We need the wheel that takes the first reduction in a tiny servo, straight from the motor. An 8-tooth motor pinion, module 0.3 with shift +0.6, drives it at 5.1 mm centres and 3.25 : 1. It turns at up to 4,900 rpm and carries 14 mN m when the motor stalls. A steel hub end with eight teeth, 2.88 mm over their tips, enters it from above and has to turn with it. The case walls are 8.3 mm apart, and another wheel passes 1.3 mm above its lower face. It runs in grease, and 30,000 a year are wanted.

At stall the teeth carry 14 mN m / 3.67 mm base radius, or about 4 N. That is light enough for 7075 aluminium, which weighs about a third of steel in a fast-turning wheel. Hard anodising gives the flanks a wearing surface.

The ratio asks for 26 teeth. A shift of -0.6 matches the pinion's at 5.1 mm centres and gives 8.04 mm over the tips, which passes between the walls. The teeth are thinned by 0.04 mm so that the coat does not use up the backlash.

A 0.7 mm face is enough for the load and leaves 0.6 mm to the wheel above. The bore is a plain, reamed 2.8 mm: the hub's harder teeth bite 0.04 mm a side into it, so no key is needed. A small chamfer on the upper face leads them in. The blank is turned from bar, then hobbed.

The part in build123d (millimetres):

```python
"""First wheel."""

from collections import namedtuple
from functools import cache
from math import acos, cos, pi, radians, sin, tan
from build123d import *

Gear = namedtuple("Gear", "module teeth shift tip_d thinned")  # a mesh's backlash is what both its gears are thinned by
Stage = namedtuple("Stage", "pinion wheel top face centres")  # top and face: the wheel's
PINION, WHEEL, CENTRES = Gear(0.3, 8, 0.6, 3.26, 0.01), Gear(0.3, 26, -0.6, 8.04, 0.01), 5.1
ANODISED_WHEEL = WHEEL._replace(thinned=0.04)  # with room for its coat
STAGES = {  # wheels that overlap stay 0.2 apart with all end play and rock taken up
    1: Stage(PINION, ANODISED_WHEEL, top=-13.3, face=0.7, centres=CENTRES),
    2: Stage(PINION, ANODISED_WHEEL, top=-11.9, face=0.8, centres=CENTRES),
    3: Stage(Gear(0.3, 9, 0.7, 3.6, 0.02), Gear(0.3, 25, -0.7, 7.68, 0.01), top=-9.8, face=1.5, centres=CENTRES),
    4: Stage(PINION, WHEEL._replace(thinned=0.03), top=-6.6, face=2.8, centres=CENTRES),
    5: Stage(Gear(0.4, 9, 0.35, 4.6, 0.01), Gear(0.4, 19, -0.25, 8.1, 0.04), top=-3.1, face=3.0, centres=5.64),  # with room for the output's nickel
}
PRESSURE_ANGLE = 20
WHEEL_BORE_D, COLLAR_BITE = 2.8, 0.08  # the hub end is COLLAR_BITE larger over its teeth than the bore, and bites into it
UP = (Align.CENTER, Align.CENTER, Align.MIN)
DOWN = (Align.CENTER, Align.CENTER, Align.MAX)


def root_d(gear):
    return gear.module * (gear.teeth - 2.5 + 2 * gear.shift)


def polar(r, angle):
    return r * cos(angle), r * sin(angle)


@cache
def gear_outline(gear, outside_d=None):
    """Involute teeth, the first on +X."""
    angle, pitch = radians(PRESSURE_ANGLE), 2 * pi / gear.teeth
    base, root, tip = gear.module * gear.teeth / 2 * cos(angle), root_d(gear) / 2, (outside_d or gear.tip_d) / 2
    thickness = gear.module * (pi / 2 + 2 * gear.shift * tan(angle)) - gear.thinned

    def half(r):
        roll = acos(min(base / r, 1))
        return thickness / (gear.module * gear.teeth) + tan(angle) - angle - tan(roll) + roll

    start = base if base > root + 0.02 else root
    radii = [start + (tip - start) * (k / 4) ** 1.5 for k in range(5)]
    with BuildSketch() as outline:
        with BuildLine():
            for at in (k * pitch for k in range(gear.teeth)):
                for side in (-1, 1):
                    Spline([polar(r, at + side * half(r)) for r in radii])
                    if start > root:
                        Line(polar(root, at + side * half(start)), polar(start, at + side * half(start)))
                ThreePointArc(polar(tip, at - half(tip)), polar(tip, at), polar(tip, at + half(tip)))
                ThreePointArc(polar(root, at + half(start)), polar(root, at + pitch / 2), polar(root, at + pitch - half(start)))
        make_face()
    return outline.sketch


n = 1

teeth = gear_outline(STAGES[n].wheel)
with BuildPart() as part:
    extrude(teeth, amount=STAGES[n].face)
    Cylinder(WHEEL_BORE_D / 2, STAGES[n].face, align=UP, mode=Mode.SUBTRACT)
    with Locations((0, 0, STAGES[n].face)):
        Cone(WHEEL_BORE_D / 2, WHEEL_BORE_D / 2 + COLLAR_BITE, COLLAR_BITE, align=DOWN, mode=Mode.SUBTRACT)

result = part.part
```
